Each rod end of an air-dropped sensor frame needs a soft foot that also lets the frame's cords out.

Heights count from the outer face of the end plate, on the rod's axis.
- The plate is 25 mm across and 3 mm thick, its edges chamfered 0.7 mm, with five 3 mm cord holes on an 8.3 mm radius, 72° apart.
- Through the holes run doubled cords up to 2.85 mm wide. They turn over the plate's rim and leave back toward the rod, 23 to 63° from its axis.
- A thin M5 nut, 8 mm across flats and 2.5 mm high, lies on the plate.
- An M5 x 14 button-head screw (head 9.5 x 2.75 mm) with a 10 x 1 mm washer comes from outside, and needs 5 mm of thread below the plate.
- The foot lands first, end-on or sideways, at 16 m/s with up to 90 g of rod and fittings behind it: 11.5 J.
- It works outdoors from -20 to +50 °C. We need 2400 a year.

The foot may strike at any angle, so its outside is a 37.5 mm ball with two flats, 19 mm high. TPU of 85 Shore A is soft and tough, and 2400 a year repay a mould. The parting line runs round the ball's widest point.

It is cored out from below to walls of about 1.5 mm, so that it can fold and stays light. Five grooves run out to slits 7 mm high, and 3 mm wide at their open end, which pass the 2.85 mm cords. Ribs from 1 mm thick flank each groove.

The screw's washer seats 4.8 mm above the plate, which leaves 14 - 1 - 4.8 - 3 = 5.2 mm of thread below it. The head then lies 9.95 mm under the crown, and that depth must close before metal strikes the ground end-on. Sideways there is less: the plate's rim lies 18.75 - 12.5 = 6.25 mm inside the ball's widest point. A hexagon pocket clears the nut. The screw centres the foot, to 0.15 mm; the ribs' 0.5 mm lip reaches only the plate's chamfer, with 0.3 mm of play all round. Whether it absorbs 11.5 J before the head or the plate's rim touches needs drop tests, end-on and sideways.

The model, in build123d:

```python
"""Bumper. Its open end lies at z = 0, 0.5 mm below the plate's outer face. Cored out from below. Five grooves, each between two ribs, turn the cords back out through slits in the skirt."""

import math
from build123d import *

BOLT_CLEAR = 5.3
M5_NUT_AF = 8
M5_NUT_T = 2.5
WASHER_D = 25
CORD_HOLES = 5
CORD_HOLE_D = 3
CORD_HOLE_R = 8.3
BUMPER_D, BUMPER_H, BUMPER_WAIST, BUMPER_EDGE = 37.5, 19, 4, 1.5  # a ball with two flats, widest at its waist
BUMPER_LAP, BUMPER_FLOOR, BUMPER_WALL, BUMPER_RIB = 0.5, 5.3, 1.5, 1
WELL_MOUTH_D, WELL_FLOOR_D = 15, 12
SLIT_W, SLIT_H = 3, 7
DRAFT = 2
BASE = (Align.CENTER, Align.CENTER, Align.MIN)


def around(radius, azimuth, z=0):
    return Rot(0, 0, azimuth) * Pos(radius, 0, z)


def slope(height, angle=DRAFT):
    return height * math.tan(math.radians(angle))


def turned(*corners):
    """The solid of revolution about z of an outline of (radius, z) corners."""
    with BuildPart() as solid:
        with BuildSketch(Plane.XZ):
            Polygon(*corners, align=None)
        revolve(axis=Axis.Z)
    return solid.part


def cord_holes(radius):
    """Frames at a radius, in line with the plate's five cord holes; x points outward."""
    return [around(radius, 180 + k * 360 / CORD_HOLES) for k in range(CORD_HOLES)]


def bumper_skin():
    """The bumper's outside, with the well for the bolt's head."""
    with BuildPart() as skin:
        with BuildSketch(Plane.XZ) as section:
            with Locations((0, BUMPER_WAIST)):
                Circle(BUMPER_D / 2)
            Rectangle(BUMPER_D, BUMPER_H, align=(Align.MIN, Align.MIN), mode=Mode.INTERSECT)
            Polygon((0, BUMPER_FLOOR), (WELL_FLOOR_D / 2, BUMPER_FLOOR), (WELL_MOUTH_D / 2, BUMPER_H), (0, BUMPER_H), align=None, mode=Mode.SUBTRACT)
            fillet([v for v in section.vertices() if v.X > WELL_FLOOR_D / 2 + 0.1], BUMPER_EDGE)
        revolve(axis=Axis.Z)
    return skin.part


def make_ring(bore, outside, z0, z1):
    """A plain ring about z, between two heights."""
    return turned((bore / 2, z0), (outside / 2, z0), (outside / 2, z1), (bore / 2, z1))


slit_from, ring = CORD_HOLE_R - CORD_HOLE_D / 2, BUMPER_D / 2 - BUMPER_WALL
with BuildPart() as hollow:
    with BuildSketch(Plane.XZ):
        with Locations((0, BUMPER_WAIST)):
            Circle(ring - slope(BUMPER_WAIST))
        Polygon((slit_from, 0), (ring, 0), (ring - slope(BUMPER_WAIST), BUMPER_WAIST), (slit_from, BUMPER_WAIST), align=None)
        Polygon((slit_from, 0), (BUMPER_D, 0), (BUMPER_D, BUMPER_H), (WELL_MOUTH_D / 2 + BUMPER_WALL, BUMPER_H), align=None, mode=Mode.INTERSECT)
        Rectangle(BUMPER_D, BUMPER_H - BUMPER_WALL, align=(Align.MIN, Align.MIN), mode=Mode.INTERSECT)  # the crown keeps a whole wall
    revolve(axis=Axis.Z)
with BuildPart() as chambers:
    add(hollow.part)
    with BuildSketch(Plane.XY.offset(-1)):
        with Locations(cord_holes(WELL_FLOOR_D / 2)):
            Rectangle(BUMPER_D / 2, SLIT_W + 2 * BUMPER_RIB, align=(Align.MIN, Align.CENTER))
    extrude(amount=BUMPER_H + 1, taper=-DRAFT / 2, mode=Mode.SUBTRACT)
with BuildPart() as skirt:
    add(make_ring(2 * ring - BUMPER_WALL, 2 * BUMPER_D, 0, SLIT_H))
    add(hollow.part)
with BuildPart() as grooves:
    with BuildSketch():
        with Locations(cord_holes(WELL_FLOOR_D / 2)):
            Rectangle(BUMPER_D / 2, SLIT_W, align=(Align.MIN, Align.CENTER))
    extrude(amount=BUMPER_H, taper=DRAFT / 2)
    add(skirt.part, mode=Mode.INTERSECT)
with BuildPart() as bumper:
    add(bumper_skin())
    add([chambers.part, grooves.part], mode=Mode.SUBTRACT)
    Cylinder(WASHER_D / 2 + 0.1, BUMPER_LAP, align=BASE, mode=Mode.SUBTRACT)
    with BuildSketch(Plane.XY.offset(BUMPER_LAP)):
        RegularPolygon(M5_NUT_AF / 2 + 0.2, 6, major_radius=False)
    extrude(amount=M5_NUT_T, taper=DRAFT / 2, mode=Mode.SUBTRACT)
    Hole(BOLT_CLEAR / 2)

result = bumper.part
```
